The half of a toy robot's right upper arm that faces the chest. It carries the arm. Datum: the arm's middle plane at the shoulder axis; y backwards, z up, in mm.

- The chest's side wall lies from 13.0 to 14.5 inward. It has a 12.4 eye on the shoulder axis and is split through it, so it closes round the arm from front and back.
- An O-ring, 10 x 1.5, sits in that eye and gives the shoulder its friction.
- The outer half meets this one in the middle plane, with 5 mm bosses for 2.3 screws at y -13.2 and 11.2, z -5.8. The screws enter from this side.
- Elbow axis at y -2.5, z -44. A 7.3 tube of the forearm passes through, and an O-ring, 7 x 1.5, brakes it. The forearm's cheek lies 8.4 inward.
- The arm, 24 g with its centre 55 out, must stay level when posed.
- A pull of 90 N must not take it off.
- One a robot, 200,000 a year.

The shoulder is a peg moulded on the shell. It is 10 mm thick where the O-ring sits, with a 16 mm flange behind the chest's wall. The flange overlaps the 12.4 eye by 1.8 all round and so takes the pull. The ring has 1.2 mm of room for its 1.5 cord, a squeeze of a fifth. An arm held level needs 24 g x 55 mm = 13 mN m, and I expect several times that; both friction and pull need a test.

The peg is a tube with a wall of about 1.5, like the shell, so it does not sink. Its groove needs slides in the mould, and the face toward the chest falls away slightly from the peg to free them.

At the elbow a 9.8 pocket, 1.9 deep, holds the other ring round the forearm's tube. The screw heads lie in wells that the chest hides. The material is ABS, tough enough for the peg.

The part in CadQuery (millimetres):

```python
"""Right upper arm inner."""

import math
import cadquery as cq

WALL = 1.5
DRAFT = 1.0
CORNER, ROOT = WALL / 2, 0.5  # inside radii: between walls, and at the roots of ribs and bosses
ARM_X = 51
ELBOW = (-2.5, -44)  # y, z from the shoulder
PIN_DRAFT = 0.6


def box(u0, u1, v0, v1):
    return [(u0, v0), (u1, v0), (u1, v1), (u0, v1)]


def frustum(x0, near, x1, far):
    """The flat-sided solid between an outline in y and z at x0 and its like at x1."""
    near, far = ([cq.Vector(x, y, z) for y, z in ring] for x, ring in ((x0, near), (x1, far)))
    rings = [near, far, *([near[k - 1], near[k], far[k], far[k - 1]] for k in range(len(near)))]
    faces = [cq.Face.makeFromWires(cq.Wire.makePolygon(ring, close=True)) for ring in rings]
    return cq.Workplane(obj=cq.Solid.makeSolid(cq.Shell.makeShell(faces)))


def block(y0, y1, z0, z1, x0, x1):
    """The box at x0, drawn to x1 and widening on the way by the draft."""
    by = abs(x1 - x0) * math.tan(math.radians(PIN_DRAFT))
    return frustum(x0, box(y0, y1, z0, z1), x1, box(y0 - by, y1 + by, z0 - by, z1 + by))


def turned(at, profile):
    """A profile of (radius, x) revolved about the line along x through at."""
    return (
        cq.Workplane("XZ", origin=(0, *at))
        .polyline([(x, r) for r, x in profile])
        .close()
        .revolve(360, (0, 0, 0), (1, 0, 0))
    )


def peg(at, d, x0, x1, draft=PIN_DRAFT):
    """Round, d across at x0, and widening toward x1 by the draft."""
    wide = d / 2 + abs(x1 - x0) * math.tan(math.radians(draft))
    return turned(at, [(0, x0), (d / 2, x0), (wide, x1), (0, x1)])


def eased(rows, v):
    """The row at v, on curves through the rows that never overshoot."""
    k = min(max(sum(r[0] <= v for r in rows) - 1, 0), len(rows) - 2)
    h = rows[k + 1][0] - rows[k][0]
    t = min(max((v - rows[k][0]) / h, 0), 1)
    rates = [[(q - p) / (b[0] - a[0]) for p, q in zip(a, b)] for a, b in ((rows[i], rows[i + 1]) for i in (max(k - 1, 0), k, min(k + 1, len(rows) - 2)))]
    first, last = ([2 * p * q / (p + q) if p * q > 0 else 0 for p, q in zip(a, b)] for a, b in zip(rates, rates[1:]))
    return [(1 + 2 * t) * (1 - t) ** 2 * a + t * (1 - t) ** 2 * h * p + t * t * (3 - 2 * t) * b + t * t * (t - 1) * h * q for a, b, p, q in zip(rows[k], rows[k + 1], first, last)]


def evenly(steps, count):
    """Spots at even distances along a run of short steps, each as (step, share of that step), and their distance."""
    run = [0]
    for step in steps:
        run.append(run[-1] + step)
    spots = []
    for k in range(count + 1):
        s = run[-1] * k / count
        i = min(sum(r <= s for r in run), len(steps)) - 1
        spots.append((i, (s - run[i]) / (run[i + 1] - run[i])))
    return spots, run[-1] / count


def levels(rows, signs, grow, v0, v1, count):
    """Rows at even steps from v0 to v1, moved square to the surface by grow; signs says which way is out for each size."""
    def row(v):
        near = [(eased(rows, v + grow * math.sin(a)), grow * math.cos(a)) for a in (k * math.pi / 16 for k in range(-7, 8))]
        return [v, *(s * (max if grow > 0 else min)(s * r[i] + g for r, g in near) for i, s in enumerate(signs, 1)), *eased(rows, v)[len(signs) + 1:]]
    fine = [row(v0 + (v1 - v0) * k / 60) for k in range(61)]
    steps = [math.hypot(b[0] - a[0], max(abs(q - p) for p, q in zip(a[1:len(signs) + 1], b[1:]))) for a, b in zip(fine, fine[1:])]
    spots, _ = evenly(steps, count - 1)
    return [row(v0 + (v1 - v0) * (i + share) / 60) for i, share in spots]


def arch(half, high, n, lean, count):
    """Points at even steps over an arch; n: 2 is an ellipse, 3 full, 6 nearly square."""
    turns = [k * math.pi / 200 for k in range(201)]
    rise = [math.sin(t) ** (2 / n) if 0 < k < 200 else 0 for k, t in enumerate(turns)]
    fine = [((half - lean * r) * math.copysign(abs(math.cos(t)) ** (2 / n), math.cos(t)), high * r) for t, r in zip(turns, rise)]
    spots, step = evenly([math.dist(a, b) for a, b in zip(fine, fine[1:])], count)
    return [tuple(p + (q - p) * share for p, q in zip(fine[i], fine[i + 1])) for i, share in spots], step


def bulge(rows, grow=0, cap=60, count=12):
    """One side of a body, lofted through rows (v, u0, u1, depth, n), with drafted ends; cap flattens it."""
    v0, v1, base, sections = rows[0][0] - grow, rows[-1][0] + grow, 1.5 if grow < 0 else 0.5, []
    laid = levels(rows, (-1, 1, 1), grow, v0 - 0.1, v1 + 0.1, count)
    for k, (v, u0, u1, depth, n) in enumerate(laid):
        a, b = laid[max(k - 1, 0)], laid[min(k + 1, count - 1)]
        steep = min(math.hypot(1, max(abs(b[1] - a[1]), abs(b[2] - a[2])) / (b[0] - a[0])), 3)
        lean = min(math.tan(math.radians(1.5 * DRAFT)) * steep * (depth + base), 0.3 * (u1 - u0))
        spots, step = arch((u1 - u0) / 2, depth + base, n, lean, 12)
        points = [cq.Vector(base - w, (u0 + u1) / 2 + u, v) for u, w in spots]
        ways = [cq.Vector(-way * (depth + base), -lean, 0).normalized() * step for way in (1, -1)]
        spline = cq.Edge.makeSpline(points, tangents=ways, parameters=list(range(13)), scale=False)
        sections.append(cq.Wire.assembleEdges([spline, cq.Edge.makeLine(points[-1], points[0])]))
    return cq.Workplane(obj=cq.Solid.makeLoft(sections)).intersect(slab(v0, v1, cap + grow, 1 if grow < 0 else 0))


def slab(v0, v1, depth, past=0):
    """What lies on this side of the parting between v0 and v1, with draft."""
    lean = math.tan(math.radians(DRAFT))
    return (
        cq.Workplane("XZ")
        .polyline([(past, v0 - past * lean), (past, v1 + past * lean), (-depth, v1 - depth * lean), (-depth, v0 + depth * lean)])
        .close()
        .extrude(70, both=True)
    )


def coved(form):
    """A form that is the room inside a shell has its corners rounded."""
    # all but the rim, and the line where the knuckle's flat wall runs smoothly into the round one
    return (
        form.edges()
        .filter(lambda e: e.Center().x < 0.9 and abs(e.Center().z - ELBOW[1]) > 0.01)
        .fillet(CORNER)
    )


# rows (z, front, back, depth, n)
ARMOUR = ((-13, -20.3, 18.3, 40, 3), (-6, -20, 18, 40, 3), (2, -18.3, 16.3, 40, 3), (9, -15, 13, 40, 3), (14.5, -10, 8, 40, 3), (17.5, -4.5, 2.5, 40, 3))
BICEPS = ((-34.5, -12.3, 9.5, 22, 3), (-30, -13.5, 10.3, 22, 3), (-23, -14, 11, 22, 3), (-9, -13.3, 11, 22, 3))
ARM_INNER, ARMOUR_INNER, KNUCKLE_R = 8.2, ARM_X - 38.4, 9


def knuckle(grow=0):
    y, z = ELBOW
    r = KNUCKLE_R + grow
    x0, x1 = 1 if grow < 0 else 0, -(ARM_INNER - 0.2 + grow)
    lean = math.tan(math.radians(DRAFT))

    def outline(x):
        by = x * lean
        left, right, low, high = y - r - by, y + r + 0.5 + by, z - 5 - grow - by, -31 + by
        return [(left, z), (y, z), (y, low), (right, low), (right, high), (left, high)]

    tip = (
        cq.Workplane("XY", origin=(0, y, z))
        .polyline([(x0, 0), (x0, -r - x0 * lean), (x1, -r - x1 * lean), (x1, 0)])
        .close()
        .revolve(180, (0, 0, 0), (1, 0, 0))
    )
    return frustum(x0, outline(x0), x1, outline(x1)).union(tip)


def upper_arm_skin(grow=0):
    # the face toward the chest falls away from the peg, for the slides of its mould
    chest = (
        cq.Workplane("XZ")
        .polyline([(5, -30), (0.5 - ARMOUR_INNER - grow, -30), (-ARMOUR_INNER - grow, 0), (0.5 - ARMOUR_INNER - grow, 30), (5, 30)])
        .close()
        .extrude(40, both=True)
    )
    armour = bulge(ARMOUR, grow, ARMOUR_INNER + 1).intersect(chest)
    forms = [armour, bulge(BICEPS, grow, ARM_INNER, 5), knuckle(grow)]
    if grow < 0:
        forms = [coved(form) for form in forms]
    return forms[0].union(forms[1], clean=False).union(forms[2], clean=False)


CLEAR = 2.5
BOSS_D, WELL_D, TUBE_D, NEST = 5, 4.9, 7.3, 1
LINE = 0.35  # depth of panel lines
SHOULDER_RING = (10, 1.5)
ELBOW_RING = (7, 1.5)
SQUEEZE = 0.2
SHOULDER_PEG, SHOULDER_FLANGE, FLANGE_T, GROOVE = SHOULDER_RING[0], 16, 2.2, 2.2
ELBOW_HUB, ELBOW_POCKET = (12.2, 4.8), 6.1  # the hub's diameter and inner face, and the floor of the ring's pocket
ARM_SCREWS = ((-13.2, -5.8), (11.2, -5.8))


def eye_over(peg_d, o_ring):
    return peg_d + 2 * o_ring[1] * (1 - SQUEEZE)


def biceps(grow):
    return bulge(BICEPS, grow, ARM_INNER - grow - 0.6, 5)


arm = upper_arm_skin()

# Relief: the outlines, standing out as far as the skin.
reliefs = (
    (biceps(0.8), [(-17, -4, z, z + 3.2) for z in (-33.4, -29.2, -25, -20.8)]),
    (biceps(1.2), [(-17, 15, -16.6, -12)]),
    (bulge(ARMOUR, 1, ARMOUR_INNER - 1.8), [(-24, -19, -12.4, -7), (17, 22, -12.4, -7)]),
)
for skin, outlines in reliefs:
    for outline in outlines:
        arm = arm.union(skin.intersect(block(*outline, -15, 0)))

# Panel lines: the outlines, down to the skin.
skin = bulge(ARMOUR, -LINE)
for y in (-23, 9):
    for z in (-4.1, 5.3):
        arm = arm.cut(block(y, y + 12, z, z + 0.45, 0.5, -1 - ARMOUR_INNER).cut(skin))

# The shoulder peg and its flange
r = SHOULDER_PEG / 2
flange = [(0, -1), (r, -1), (r, GROOVE), (SHOULDER_FLANGE / 2, GROOVE + 0.1), (SHOULDER_FLANGE / 2 - 0.5, GROOVE + FLANGE_T), (0, GROOVE + FLANGE_T)]
arm = arm.union(turned((0, 0), [(radius, -ARMOUR_INNER - length) for radius, length in flange]))

# The room inside, less the elbow's hub and the screws' wells, each with a rounded root
hub = peg(ELBOW, ELBOW_HUB[0], -ELBOW_HUB[1], -10)
wells = [peg(at, TUBE_D, NEST, -45) for at in ARM_SCREWS]
roots = [(WALL + 0.2 - ARM_INNER, *ELBOW), *((WALL - ARMOUR_INNER, *at) for at in ARM_SCREWS)]
room = upper_arm_skin(-WALL)
for body, root in zip([hub, *wells], roots):
    room = room.cut(body, clean=False).edges(cq.NearestToPointSelector(root)).fillet(ROOT)
arm = arm.cut(room)

# The wells stand out past the parting
across = cq.Workplane("YZ").rect(300, 300).extrude(60)
for well in wells:
    arm = arm.union(well.intersect(across))

# The screws come from behind the parting, through a well
nest, mouth = BOSS_D / 2 + 0.08, WELL_D / 2 + 60 * math.tan(math.radians(PIN_DRAFT))
profile = [(0, NEST + 0.5), (nest + 0.3, NEST + 0.5), (nest + 0.02, NEST - 0.3), (nest, 0), (CLEAR / 2, 0), (CLEAR / 2, -WALL), (WELL_D / 2, -WALL), (mouth, -60 - WALL), (0, -60 - WALL)]
for at in ARM_SCREWS:
    arm = arm.cut(turned(at, profile))

# The elbow's eye and the pocket of its ring, and the bore of the shoulder peg
arm = (
    arm.cut(peg(ELBOW, TUBE_D + 0.4, -3, -12, 0))
    .cut(peg(ELBOW, eye_over(TUBE_D + 0.1, ELBOW_RING), -ELBOW_POCKET, -12, 0))
    .cut(peg((0, 0), SHOULDER_PEG - 2 * WALL - 0.2, -19, -8))
)

result = arm.mirror("YZ")
```
